Background: this is the fixed part of a drone's outrunner motor. It holds stator and bearings on the arm's pod. Heights are from the pod's deck.

- Deck: 66 mm across and 4 mm thick, with four countersunk M4 × 10 screws from below on a 35 mm circle. A 9 mm hole, 27 mm from the axis and midway between two screws, passes the motor leads.
- Stator: 28 mm bore, 15 mm high, underside at 7 mm. Its core is solid out to 44 mm diameter; beyond that the windings hang 2 mm lower.
- Two bearings, 10 × 22 × 6 mm, at 3 to 9 mm and 18 to 24 mm. A wave spring under the upper one, 1 mm high when loaded, preloads both with 40 N.
- The rotor's rim, 67 mm inside, ends at 4 mm; its top plate begins at 24.8 mm.
- Thrust 75 N upward, torque 2.4 N m.
- Rain and spray get in and must drain.
- Yearly need: 360.

Stator and both bearings share one axis, so the base is a single turned piece of aluminium: a flange, a foot and a hollow post.

Thrust pulls the shaft up. The lower bearing is therefore pressed in from below, against a shoulder at 9 mm. Its seat is 21.99 mm. The upper seat is 22.02 mm, so that bearing slides and the spring can preload the pair. The shoulder's bore is 19.5 mm. The second seat is bored with the post in a collet, to keep both in line.

The post leaves 3 mm of wall round the upper bearing. The foot is 44 mm wide, like the stator's solid core, and 7 mm high, which gives the M4 screws 6 mm of thread. Motor torque puts only 2.4 / (4 × 0.0175) = 34 N on each.

Outside the foot the flange is 2.5 mm thick, clear of windings and rim. Water runs off over its edge, below the rotor's rim. Its only hole, 9 mm wide, passes the leads. Further holes would not drain it: the deck closes them from below, and each would be a cup 2.5 mm deep in which water stands.

The part in build123d (millimetres):

```python
"""Motor base."""

import math
from build123d import *

DECK_D = 66
MOTOR_PCD, LEAD_R, LEAD_D = 35, 27, 9  # the leads' hole is the flange's only one, since the deck would close any other
FLANGE_T, FOOT_HUB_D, STATOR_Z, POST_D, POST_H = 2.5, 44, 7, 28, 24
BEARING_D = 22
BEARING_W = 6
BEARING_Z = (3, POST_H - BEARING_W)
WAVE_SPRING = (21.7, 19, 1)  # 2 high when free: under the upper bearing's sliding outer ring it preloads both bearings with 40 N
Z = Vector(0, 0, 1)
ON_FLOOR = (Align.CENTER, Align.CENTER, Align.MIN)


def sin(degrees):
    return math.sin(math.radians(degrees))


def cos(degrees):
    return math.cos(math.radians(degrees))


def turned(x, y, degrees):
    return x * cos(degrees) - y * sin(degrees), x * sin(degrees) + y * cos(degrees)


def ring_of(r, count, first=0):
    return [turned(r, 0, first + 360 * i / count) for i in range(count)]


def facing(point, way):
    """The place at a point whose z looks along way."""
    return Plane(Vector(point), z_dir=Vector(way)).location


def outline(points, plane=Plane.XY, radius=0):
    """A sketch through the points; a point's third number, or radius, rounds its corner."""
    flat = [p[:2] for p in points]
    area = sum(a[0] * b[1] - b[0] * a[1] for a, b in zip(flat, flat[1:] + flat[:1]))
    with BuildSketch(plane) as sketch:
        Polygon(*(flat if area > 0 else flat[::-1]), align=None)
        for p in points:
            if r := p[2] if len(p) > 2 else radius:
                fillet(sketch.vertices().sort_by_distance((p[0], p[1], 0))[0], r)
    return sketch.sketch


def section(points):
    """Half of a round piece about z, as (diameter, z)."""
    return outline([(p[0] / 2, *p[1:]) for p in points], Plane.XZ)


def boss(at, along, d, length, mode=Mode.ADD):
    with Locations(facing(at, along)):
        Cylinder(d / 2, length, align=ON_FLOOR, mode=mode)


def bore(at, along, d, length):
    boss(at, along, d, length, Mode.SUBTRACT)


def hole(at, along, d, depth, **more):
    return dict(at=list(at), along=list(along), d=d, depth=depth, **more)


def drill(holes):
    for h in holes:
        bore(h["at"], h["along"], h.get("ream", h["d"]), h["depth"])
        if "tap" in h:
            bore(h["at"], h["along"], h["tap"], h["tap_depth"])


MOTOR_SCREWS = ring_of(MOTOR_PCD / 2, 4, 45)
SHOULDER_D = BEARING_D - 2.5
BEARING_SEAT = BEARING_D - 0.01
SLIDING_SEAT, SPRING_FLOOR = BEARING_D + 0.02, BEARING_Z[1] - WAVE_SPRING[2]  # the lower bearing takes the thrust, and the upper one floats
BASE_OUTSIDE = [(POST_D - 1.1, POST_H), (POST_D - 0.04, POST_H - 0.5), (POST_D - 0.04, STATOR_Z), (FOOT_HUB_D, STATOR_Z), (FOOT_HUB_D, FLANGE_T), (DECK_D, FLANGE_T), (DECK_D, 0)]
BASE_UPPER_SEAT = [(BEARING_D + 0.6, POST_H), (SLIDING_SEAT, POST_H - 0.3), (SLIDING_SEAT, SPRING_FLOOR), (SHOULDER_D, SPRING_FLOOR)]
BASE_LOWER_SEAT = [(BEARING_D + 0.6, 0), (BEARING_SEAT, 0.3), (BEARING_SEAT, BEARING_Z[0] + BEARING_W), (SHOULDER_D, BEARING_Z[0] + BEARING_W)]
BASE_HOLES = [hole((*p, 0), Z, 3.3, STATOR_Z + 3, tap=4, tap_depth=STATOR_Z + 1.5) for p in MOTOR_SCREWS] + [hole((LEAD_R, 0, 0), Z, LEAD_D, FLANGE_T + 3)]

with BuildPart() as part:
    revolve(section(BASE_OUTSIDE + BASE_LOWER_SEAT + BASE_UPPER_SEAT[::-1]), Axis.Z)
    drill(BASE_HOLES)

result = part.part
```
